Design the carrier that hangs a servo motor inside a robot's base and lets us tension its belt.

Datum: the motor axis in mid-position, x toward the driven pulley. The motor stands below, shaft up. It has a 60 mm square flange, a 50 mm pilot 2.5 mm high, and four M5 threads on a 70 mm circle, on the diagonals. Above are two cast rails with flat undersides, 34 to 44 mm either side of the axis. Each has M4 threads at x = -2 and 20, 39 mm out.

The motor must shift 1.5 mm either way along x. It weighs 1.3 kg. The belt pulls up to 160 N toward +x, 19 mm above the rails' undersides.

Everything goes in from below. The opening is 95 mm wide from x = -7 to -11, narrows evenly to 63 mm at -31.5, and is wider ahead. Dry, closed housing. 200 a year.

The job is a flat part with holes, so it is laser-cut from 4 mm S235 plate, tumbled and zinc plated. No bends or machining are needed.

A 50.3 mm hole centres the motor's pilot, with four 5.5 mm holes for its screws. Four slots, 4.5 mm wide with 3 mm between their end centres, run along x under the rails' threads. They give the 1.5 mm of belt adjustment either way.

Friction holds the setting. Four M4 screws at about 3 kN each, with a coefficient of 0.12, resist 1.4 kN against the belt's 160 N. Steel stands the pressure of the screw heads beside the slots.

The plate is 60 mm long and 92 mm wide, so it reaches both rails and still passes the 95 mm opening. Behind the slots it tapers from 92 to 60 mm, following the opening as that narrows.

The part in build123d (millimetres):

```python
"""Waist motor plate."""

import math
from typing import NamedTuple
from build123d import *

CUT = Mode.SUBTRACT
CLEARANCE = {3: 3.4, 4: 4.5, 5: 5.5, 6: 6.6, 8: 9}
SHAFT_D = 8


class Servo(NamedTuple):
    watts: int
    side: float
    lengths: tuple  # stator, brake, encoder
    pilot: float
    circle: float
    screw: int
    shaft: tuple  # diameter, length
    grams: tuple  # stator, rotor, brake, encoder


SERVO_400 = Servo(400, 60, (58, 24, 18), 50, 70, 5, (14, 30), (720, 260, 250, 60))
SERVO_150 = Servo(150, 50, (36, 16, 14), 30, 50, 3, (SHAFT_D, 22), (290, 95, 110, 35))
WAIST_PLATE, WAIST_PLATE_SLOTS = (60, 92, 4), [(x, y) for x in (-2, 20) for y in (-39, 39)]
SLOT_TRAVEL = 3


def ring(circle, count):
    return [(circle / 2 * math.cos(a), circle / 2 * math.sin(a)) for a in (math.tau * (k + 0.5) / count for k in range(count))]


def both_sides(half):
    return [*half, *((x, -y) for x, y in reversed(half))]


def outline(points, radius=0):
    with BuildSketch() as sketch:
        with BuildLine():
            Polyline(*points, close=True)
        make_face()
        if radius:
            fillet(sketch.vertices(), radius)
    face = sketch.face()
    return face if face.normal_at().Z > 0 else -face


sizes = WAIST_PLATE
slots = WAIST_PLATE_SLOTS
servo = SERVO_400

wide, long, thick = sizes
x0, x1 = min(x for x, _ in slots) - 8, max(x for x, _ in slots) + 8
half = [(wide / 2, wide / 2 - 6), (x1, long / 2), (x0, long / 2), (-wide / 2, wide / 2 - 6 * (servo is SERVO_150))]
with BuildPart() as plate:
    with BuildSketch():
        add(outline(both_sides(half), 3))
        Circle(servo.pilot / 2 + 0.15, mode=CUT)
        with Locations(*ring(servo.circle, 4)):
            Circle(CLEARANCE[servo.screw] / 2, mode=CUT)
        with Locations(*slots):
            SlotCenterToCenter(SLOT_TRAVEL, CLEARANCE[4], mode=CUT)
    extrude(amount=thick)

result = plate.part
```
